Drive tyre for a small indoor robot.
- Datum: the wheel's middle plane.
- Rolling diameter 65, set by the axle's height. Width up to 26.
- Rim: bead seat 48.8 in diameter, between flanges 51.5 in diameter that lie from 11.6 to 13.0 on each side.
- A ridge in the rim's middle, 1.8 wide and 60.2 in diameter, may carry the tread from inside.
- Load 4.25 N. Push at the floor up to 2.4 N, on smooth hard floors.
- Must stay on the rim without glue, and be fitted by hand over one flange and the ridge.
- Should give slightly under load, by some tenths of a millimetre.
- 40,000 a year.

Pushing 2.4 N under a load of 4.25 N takes a friction coefficient of 0.56, which natural rubber should reach on a clean hard floor.

The tyre is hollow, to save rubber and to give a little. Its wall is 1.7 under a 0.7 tread, so the inside of the crown just meets the rim's 60.2 ridge. I estimate 0.25 mm of squash there, to be tested.

Two beads 2.2 wide are moulded to 46.9. On the 48.8 seat they stretch 4% and grip without glue. Rebates in the sides take the flanges, so nothing stands proud of the 26 width. To pass the ridge a bead must stretch 60.2 / 46.9, or 28%, easy for this rubber.

The tread has 28 pitches of six blocks, and the shoulders are rounded by 2.2. The hollow is an undercut, so the tyre is moulded round a loose core ring and peeled off it.

The model, in CadQuery:

```python
"""Tyre."""

from math import sqrt
import cadquery as cq

WHEEL_D, WHEEL_W = 65, 26
RIM_D = 51.5
RIM_SEAT_D = 48.8
RIM_FLANGE = 1.4
CROWN_R, SHOULDER_R, TREAD_DEPTH, TREAD_PITCHES = 55, 2.2, 0.7, 28
TYRE_WALL, BEAD_W, TYRE_STRETCH = 1.7, 2.2, 1.9  # the beads are moulded that much under their seat
SHOULDER_RING = (29.7, 12.5, 0.25)  # the fine ring where the tread ends: radius, level and the radius of its round section, which stands 0.15 proud
TREAD_BLOCKS, BLOCK_L = [(0.7, 3.1, 0.5, 1.8), (4.4, 7, 2, 1.6), (8.3, 11.8, 1.4, 1.1)], 5.5
SIDES = (1, -1)


def turned(corners):
    """A round body about z, from the corners (radius, z) of its section."""
    return cq.Workplane("XZ").polyline(corners).close().revolve(360, (0, 0, 0), (0, 1, 0))


FLANGE_Z = WHEEL_W / 2 - RIM_FLANGE


def tyre_ring(depth, width, shoulder, inner):
    """A ring whose crown lies that deep under the tread."""
    crown, side = WHEEL_D / 2 - depth, width / 2
    edge = WHEEL_D / 2 - CROWN_R + sqrt((CROWN_R - depth) ** 2 - side ** 2)
    return (
        cq.Workplane("XZ")
        .moveTo(edge, -side)
        .threePointArc((crown, 0), (edge, side))
        .lineTo(inner, side)
        .lineTo(inner, -side)
        .close()
        .revolve(360, (0, 0, 0), (0, 1, 0))
        .edges("%CIRCLE")
        .filter(lambda e: abs(e.radius() - edge) < 0.01)
        .fillet(shoulder)
    )


def tyre_hollow():
    # The air room between the beads
    bead = FLANGE_Z - BEAD_W
    ring = tyre_ring(TREAD_DEPTH + TYRE_WALL, WHEEL_W - 2 * TYRE_WALL, 1, RIM_D / 2 + 1.2)
    return ring.union(cq.Workplane("XY").circle(RIM_D / 2 + 1.5).extrude(bead, both=True))


def make_tyre():
    blocks = cq.Workplane("YZ", origin=(RIM_D / 2, 0, 0))
    for way in SIDES:
        for start, end, near, far in TREAD_BLOCKS:
            block = [(near - BLOCK_L / 2, start), (near + BLOCK_L / 2, start), (far + BLOCK_L / 2, end), (far - BLOCK_L / 2, end)]
            blocks = blocks.polyline([(way * y, way * z) for y, z in block]).close()
    blocks = blocks.extrude(WHEEL_D / 2).intersect(tyre_ring(0, WHEEL_W, SHOULDER_R, RIM_D / 2 + 1))
    tread = (
        cq.Workplane("XY")
        .polarArray(0, 0, 360, TREAD_PITCHES)
        .eachpoint(lambda loc: blocks.val().moved(loc))
    )

    ring_r, ring_z, ring_h = SHOULDER_RING
    shoulder_rings = (
        cq.Workplane("XZ")
        .pushPoints([(ring_r, ring_z), (ring_r, -ring_z)])
        .circle(ring_h)
        .revolve(360, (0, 0, 0), (0, 1, 0))
    )

    tyre = (
        tyre_ring(TREAD_DEPTH, WHEEL_W, SHOULDER_R, (RIM_SEAT_D - TYRE_STRETCH) / 2)
        .union(tread)
        .union(shoulder_rings)
        .cut(tyre_hollow())
    )
    # Rebates for the rim's flanges
    for way in SIDES:
        floor, side = way * FLANGE_Z, way * WHEEL_W / 2
        tyre = tyre.cut(turned([(0, floor), (RIM_D / 2, floor), (RIM_D / 2 + 0.5, side), (0, side)]))
    return tyre


result = make_tyre()
```
